- Two of these go in each truck, 600 a year. Each holds a steel locating peg at the top rear edge of a removable plastic hood.
- Datum: y backward from the front of the truck's skirt, z from the floor; centred 290 mm either side of the middle.
- Hood: ABS, its underside an arc of R1,545 about y 400, z −422. Its rear edge is at y 333, and nothing may show beyond it but the peg.
- Peg: grooved steel pin, 8 × 40, axis level at z 1,095. It must stand out to y 353, to enter a hole in the fixed deck's support, whose face is at y 340.
- The peg stays in the hood when the hood is pulled forward and off.
- Load: the hood's upper edge, and a hand's push on it.

The peg needs a firm root in a thin skin, so I bond a solid block under the hood. ABS bonds to ABS, and 20 mm sheet leaves 6 mm of wall on each side of an 8 mm pin.

The block is 60 mm long, from y 270 to 330. That gives a long bonded face against a push on the peg, and keeps its end 3 mm inside the hood's edge. The top is cut to the hood's arc, less 0.1 mm for adhesive. The bottom lies at z 1,080, 15 mm below the peg's axis.

The hole is 7.9 mm, so the pin presses in and its grooves hold. It is 21 mm deep; the pin goes in 17 and stands out 23, enough to cross the gap and enter the support by 13 mm.

The model, in CadQuery:

```python
"""Hood block. y and z are the truck's; x = 0 is one side of the block, not the truck's middle."""

import cadquery as cq

PLATE = 20
SKIN = 5
CROWN_Y = 400
CROWN_Z = 1128
CROWN_R = 1550
SEAM_Y = (333, 337)
PEG_Z = 1095

under_crown = (
    cq.Workplane("YZ")
    .center(CROWN_Y, CROWN_Z - CROWN_R)
    .circle(CROWN_R - SKIN - 0.1)
    .extrude(2 * PLATE, both=True)
)

peg_hole = (
    cq.Workplane("XZ", origin=(PLATE / 2, SEAM_Y[0], PEG_Z))
    .circle(7.9 / 2)
    .extrude(24)
)

result = (
    cq.Workplane("XY", origin=(0, SEAM_Y[0] - 63, PEG_Z - 15))
    .box(PLATE, 60, CROWN_Z - PEG_Z + 15, centered=False)
    .intersect(under_crown)
    .cut(peg_hole)
)
```
